Each of a toy spider's eight feet stands at the end of a part like this: a bent leg, hung at the hip and driven at the knee.

Put the hip at the origin and the knee at (27, 0). The foot is 42.5 mm beyond the knee, bent 27° down from the hip–knee line. For a longer step, the child can move the knee joint to (20.7, 0.6).

Hip and knee sit on studs 3.6 mm across, with two opposite lugs 1.6 mm wide and 5.6 mm over their tips, their undersides 2.9 mm above the seat. The hip's lugs lie along its rocker, which stands 54 to 117° from the leg. The knee's lie along the driving rod, whose direction is 50 to 102° from the hip–knee line, turning away from the foot.

The foot carries up to 2.9 N, upward. The same part must fit left and right. Make 160,000 a year.

Left and right differ only in which face is outside, so I make the leg symmetrical through its thickness. One mould, parted on the middle plane, then serves all eight places.

All three joints are keyholes, bored 3.8 mm with slots 6 mm over their ends. They are 2.7 mm thick, leaving 0.2 mm under the lugs.

The slot directions matter. At the hip they lie along the leg, at least 54° from the working range. The two knee holes are only 6.3 mm apart, so slots along the leg would leave 0.3 mm between them. Turned to 130°, they leave more than 1.5 mm, and they stay 28° outside the rod's swing.

The blade is 2.1 mm thick, with a 2 mm wide spine raised to 2.7 mm from hip to foot. The foot is rounded to 1.6 mm radius.

I choose injection-moulded polycarbonate, because this long part sticks out and takes the knocks.

The model, in CadQuery:

```python
"""Leg."""

import math
import cadquery as cq

PLAY = 0.2  # running play, on diameter and on faces
LEAD = 0.3
THIGH, SHIN, KNEE_BEND = 27, 42.5, 27
LINK_T, BLADE_T = 2.7, 2.1
HIP_R = 4.6
EYE_R = 4
FOOT_R = 1.6
LEG_RIB = 2
LEG_BACK, LEG_BELLY, LEG_SPINE = (33, 2.4), (30, -4.6), (33, -1.3)  # a point on each of the leg's three arcs
STRIDE_HOLE = (20.7, 0.6)  # second knee hole, for the long stride
STUD_D = 3.6
LUGS = 1.6
KEYHOLE_SPAN, KEYHOLE_PLAY = 6, 0.3
KNEE_ENTRY = 130


def polar(origin, length, angle):
    return origin[0] + length * math.cos(math.radians(angle)), origin[1] + length * math.sin(math.radians(angle))


def turned(*profile):
    """Revolves (diameter, z) points about z."""
    points = [(0, profile[0][1]), *((d / 2, z) for d, z in profile), (0, profile[-1][1])]
    return cq.Workplane("XZ").polyline(points).close().revolve(360, (0, 0), (0, 1))


def bore(d, low, high):
    """A straight through hole with a lead-in at both ends."""
    return turned((d + 2 * LEAD, low), (d, low + LEAD), (d, high - LEAD), (d + 2 * LEAD, high))


def keyhole(low, high, angle=0):
    slots = (
        cq.Workplane("XY", origin=(0, 0, (low + high) / 2))
        .box(KEYHOLE_SPAN, LUGS + KEYHOLE_PLAY, high - low)
        .edges("|Z")
        .fillet(0.5)
        .rotate((0, 0, 0), (0, 0, 1), angle)
    )
    return bore(STUD_D + PLAY, low, high).union(slots)


foot = polar((THIGH, 0), SHIN, -KNEE_BEND)
heel = polar(foot, FOOT_R, 42)
blade = (
    cq.Workplane("XY")
    .moveTo(*polar((0, 0), HIP_R - 0.1, 100))
    .threePointArc(LEG_BACK, heel)
    .threePointArc(polar(foot, FOOT_R, -45), polar(foot, FOOT_R, -128))
    .threePointArc(LEG_BELLY, polar((0, 0), HIP_R - 0.1, -85))
    .close()
    .extrude(BLADE_T / 2, both=True)
)

# The rib follows the spine and starts inside the hip
spine_end = polar(foot, 1, 138)
spine = cq.Edge.makeThreePointArc(cq.Vector(0, 0), cq.Vector(*LEG_SPINE), cq.Vector(*spine_end))
centre = spine.arcCenter()


def beside(point, distance):
    """The point moved away from the centre of the spine's arc."""
    p = cq.Vector(*point)
    moved = p + (p - centre).normalized() * distance
    return moved.x, moved.y


rib = (
    cq.Workplane("XY")
    .moveTo(*beside((0, 0), LEG_RIB / 2))
    .threePointArc(beside(LEG_SPINE, LEG_RIB / 2), beside(spine_end, LEG_RIB / 2))
    .tangentArcPoint(beside(spine_end, -LEG_RIB / 2), relative=False)
    .threePointArc(beside(LEG_SPINE, -LEG_RIB / 2), beside((0, 0), -LEG_RIB / 2))
    .close()
    .extrude(LINK_T / 2, both=True)
)
hip = cq.Workplane("XY").circle(HIP_R).extrude(LINK_T / 2, both=True)
leg = blade.union(rib).union(hip)
for x, y in ((THIGH, 0), STRIDE_HOLE):
    leg = leg.union(cq.Workplane("XY").center(x, y).circle(EYE_R - 0.2).extrude(LINK_T / 2, both=True))

leg = leg.cut(keyhole(-LINK_T / 2, LINK_T / 2))
for x, y in ((THIGH, 0), STRIDE_HOLE):
    leg = leg.cut(keyhole(-LINK_T / 2, LINK_T / 2, KNEE_ENTRY).translate((x, y, 0)))

result = leg
```
